Sliding tube, 400 a year, for the nose of a vacuum screwdriver. It carries the mouthpiece that holds the screw's head, and gives way upward by 6 mm as the bit drives the screw home.

The datum is the seat inside the brass nozzle guide, up positive. Below the seat the guide has a 7 mm bore, 3 long. Above it the bore is 9.2. A spring of 8.5 outside pushes the tube down onto the seat with 3 N, rising to 6. The mouthpiece has an M6 × 0.5 inside thread and a flat top, which must end the stroke against the guide's underside.

A turning bit runs down the middle, 3 across up to 14 above the seat and thicker beyond. All the air for the vacuum, 0.6 bar below atmosphere, flows between bit and tube, and little may leak past the outside. Screws bring metal dust and traces of oil.

The tube slides in the guide with no separate seal, so the fit does the sealing: 6.95 in the 7 mm bore. A rubber ring's friction would work against a spring of only 3 N. The vacuum already lifts the tube with 38.5 mm² × 0.06 = 2.3 N.

A collar 9 across and 2 high rests on the seat and takes the spring. The lower shoulder is 9 below the seat. With the mouthpiece's top against it, 6 mm remain to the guide's underside, which is the stroke.

Below the shoulder is the M6 × 0.5 thread, 5 mm long with its run-out. It is smaller than the guide's bore, so the tube goes in from above and the mouthpiece is screwed on from below.

The 4.2 bore leaves 0.6 mm round the bit for air. Fully raised, the tube's top is 8 above the seat, still beside the thin part of the bit. It is turned from stainless 303 and passivated, since plating would alter the fit.

CAD program (CadQuery, mm):

```python
"""Vacuum pipe. z points up, and the seat in the nozzle guide lies at z = 292."""

import cadquery as cq

GUIDE_Z = (289, 310.5)
GUIDE_SEAT = 292
GUIDE_BORE = 9.2
PIPE_D = 7
PIPE_BORE = 4.2
PIPE_END = 278
PIPE_COLLAR = 2
NOZZLE_STROKE = 6
PIPE_THREAD = 6
PIPE_SHOULDER = GUIDE_Z[0] - NOZZLE_STROKE

d, collar, top = PIPE_D - 0.05, GUIDE_BORE - 0.2, GUIDE_SEAT + PIPE_COLLAR

result = (
    cq.Workplane("XY", origin=(0, 0, PIPE_END))
    .circle(PIPE_THREAD / 2)
    .extrude(PIPE_SHOULDER - PIPE_END)
    .faces("<Z")
    .edges()
    .chamfer(0.3)
    .union(
        cq.Workplane("XY", origin=(0, 0, PIPE_SHOULDER))
        .circle(d / 2)
        .extrude(GUIDE_SEAT - PIPE_SHOULDER)
    )
    .union(
        cq.Workplane("XY", origin=(0, 0, GUIDE_SEAT))
        .circle(collar / 2)
        .extrude(PIPE_COLLAR)
    )
    .cut(
        cq.Workplane("XY", origin=(0, 0, PIPE_END))
        .circle(PIPE_BORE / 2)
        .extrude(top - PIPE_END)
    )
)
```
